Needed: the hand grip of a motor-assisted walker, 4,000 a year, two on each walker and the same for either hand.

- It goes on an aluminium tube of 22 mm outside diameter, which stands out 119 mm from the handle housing's flat rear face. Measure from that face along the tube's axis.
- The tube's end is open and must be covered.
- A user may lean on the grip with 500 N, downward.
- It must not creep off or turn in use, yet a repairer must be able to replace it.
- On one side of the walker the tube is the electrode of a touch sensor. The grip must insulate it and still let a hand be sensed.
- When the brake lever is fully squeezed, it stops against the grip's underside near the rear end, about 16 mm below the axis.
- Rain, sweat and cleaning agents.

A soft TPE sleeve gives hold and insulates the electrode. It is moulded in one piece with a closed end 4 mm thick, which covers the tube and keeps water out.

The bore is 21.5 mm for the 22 mm tube. The stretch holds the grip without glue, so it can be pulled off and renewed. The outside is 33 mm at the rear, where the lever lands, and tapers to 30.4 mm at the housing. A gap of 0.3 mm to the housing lets the sleeve seat on the tube's end first.

Three finger dents, about 2 mm deep, lie 27, 49 and 71 mm from the housing. They are on both flanks, so one mould serves left and right hands. Under the dents 3 mm of material remains, and nowhere round the tube is there more than 5.8 mm, which keeps the hand close to the electrode. How well it senses through that wall has to be tested.

CAD program (CadQuery, mm):

```python
"""Grip. X runs forward along the tube's axis, and Y is up. The housing's rear face lies at X = -78, and the tube stands out from it toward -X."""

import cadquery as cq

SHELL_REAR = -78
GRIP_D = 33
GRIP_END = -201
GRIP_TUBE_D = 22
GRIP_DENTS = (-149, -127, -105)

GRIP_TUBE = (GRIP_END + 4, -9)

mouth = SHELL_REAR - 0.3
grip = (
    cq.Workplane("XY")
    .polyline([(GRIP_END, 0), (GRIP_END, GRIP_D / 2), (mouth, GRIP_D / 2 - 1.3), (mouth, 0)])
    .close()
    .revolve(360, (0, 0, 0), (1, 0, 0))
)
grip = grip.edges("<X").fillet(4)
grip = grip.edges(">X").fillet(1)

for u in GRIP_DENTS:
    dents = (
        cq.Workplane("XZ")
        .pushPoints([(u, side * (GRIP_D / 2 + 11.2)) for side in (1, -1)])
        .circle(28 / 2)
        .extrude(20, both=True)
    )
    grip = grip.cut(dents)

tube = (
    cq.Workplane("YZ", origin=(GRIP_TUBE[0], 0, 0))
    .circle((GRIP_TUBE_D - 0.5) / 2)
    .extrude(mouth - GRIP_TUBE[0])
)
grip = grip.cut(tube)

result = grip
```
